- Closes the top of a pipette's handle round the charging socket and the power slide.
- Datum: centre of the opening, at the handle's outer end face; heights run outward.
- Opening: 16.2 mm square with 2.5 mm corners, in a 1.6 mm wall. It is split across the middle into a front and a back half, which close round the cap.
- A circuit board ends at height −3.3, 6.8 to 7.8 mm toward the front.
- Socket: axis 2.5 mm toward the back, body 6 mm wide and 5 mm front to back, shoulder at 2.4, 4.9 mm nose up to 3.7. The handle leaves its front side unsupported. Unplugging pulls outward, an estimated 15 N.
- Power slide: a bar 3.4 mm wide and 2.1 thick, 5.3 mm toward the front, moving 1.5 mm sideways. It needs a guide behind it. Its 8 mm wings reach height 2.1 under the cap.
- 5,000 a year; wiped with 70 % ethanol.

Because the handle closes round this part, it needs no screws. Four tabs at its rim, two in front and two behind, reach about 0.95 mm past the opening under the end wall. Unplugging pulls the socket's shoulder against the cap, and the tabs share that. They bear 8.6 mm from the middle and the socket sits 2.5 mm toward the back, so each back tab takes 15 / 2 x (8.6 + 2.5) / 17.2 = 4.8 N and each front one 2.7 N. They are 1.1 mm thick, which leaves 0.4 mm to the board.

The top lies at 3.7 mm, flush with the socket's nose, which passes a 5.1 mm hole. One rib inside runs right across, 0.1 mm in front of the socket, and holds it down. A second, shorter rib guides the back of the power slide. The slide's slot is 5.7 x 2.5 mm, so it clears the full movement.

I mould it in PC with walls of about 1.3 mm. Ethanol can crack PC that is under lasting stress, but this cap sits with a little play. Hollow, ribs and openings all face along its height, so the mould needs no slides.

The part in FreeCAD (millimetres):

```python
"""Cap. z runs up the pipette's axis, x to its back.

z = 0 is the cap's rim, 1.8 mm inward of the handle's outer end face.
"""

from math import radians, tan

import FreeCAD as App
import Part
from FreeCAD import Vector

DRAFT = 0.6
TOP_X = 223.5
WALL = 1.6
CAP_W, CAP_TOP, CAP_WALL, CAP_TABS = 16, 227.2, 1.3, 7.6
POWER_Z = 5.3
POWER_TRAVEL = 1.5
SOCKET_Z = -2.5


def rectangle(centre, length, width, z, r=0):
    """A wire around centre at height z, its corners rounded by r."""
    x, y = length / 2 - r, width / 2 - r
    corners = [
        Vector(centre[0] + sx * x, centre[1] + sy * y, z)
        for sx, sy in ((1, 1), (-1, 1), (-1, -1), (1, -1))
    ]
    if not r:
        return Part.makePolygon(corners + corners[:1])
    arcs = [
        Part.makeCircle(r, c, Vector(0, 0, 1), 90 * i, 90 * (i + 1))
        for i, c in enumerate(corners)
    ]
    edges = []
    for i, arc in enumerate(arcs):
        following = arcs[(i + 1) % 4]
        start = arc.valueAt(arc.LastParameter)
        end = following.valueAt(following.FirstParameter)
        edges += [arc, Part.makeLine(start, end)]
    return Part.Wire(edges)


def pad(centre, length, width, z0, z1, r=0, draft=DRAFT):
    """A rectangle that has its size at z0 and widens toward z1."""
    grow = abs(z1 - z0) * tan(radians(draft))
    sections = [
        rectangle(centre, length + 2 * g, width + 2 * g, z, r + g if r else 0)
        for z, g in ((z0, 0), (z1, grow))
    ]
    return Part.makeLoft(sections, True, True)


def rib(x0, x1, y0, y1, z0, z1):
    return pad(((x0 + x1) / 2, (y0 + y1) / 2), abs(x1 - x0), abs(y1 - y0), z0, z1)


def cap_skin():
    top = CAP_TOP - TOP_X + WALL + 0.2
    skin = pad((0, 0), CAP_W - 0.2, CAP_W - 0.2, top, 0, 2.4, 1)
    return skin.makeFillet(1.2, [e for e in skin.Edges if e.CenterOfMass.z > top - 0.01])


ceiling, inside = CAP_TOP - TOP_X + WALL + 0.2 - CAP_WALL, CAP_W - 2 * CAP_WALL
cap = cap_skin().cut(pad((0, 0), inside - 0.1, inside - 0.1, ceiling, -1, 1.2))

# tabs under the shells' end wall
tabs = [
    Part.makeBox(2.3, 3, 1.1, Vector(x - 2.3 / 2, y - 3 / 2, -1.1))
    for x in (-(CAP_W - 0.2) / 2, (CAP_W - 0.2) / 2)
    for y in (-CAP_TABS / 2, CAP_TABS / 2)
]
ribs = [
    rib(-SOCKET_Z - 3.7, -SOCKET_Z - 2.6, -7, 7, 0.5, ceiling + 0.5),  # holds the socket down
    rib(1.2 - POWER_Z, 2.3 - POWER_Z, -3, 3, -1.7, ceiling + 0.5),  # the power slide runs on it
]
cap = cap.multiFuse(tabs + ribs).removeSplitter()

cap = cap.cut(Part.makeCylinder(2.55, ceiling + 4, Vector(-SOCKET_Z, 0, -2)))
cap = cap.cut(pad((-POWER_Z, 0), 2.5, 4.2 + POWER_TRAVEL, ceiling + 2, ceiling - 0.2))

result = cap
Part.show(result)
```
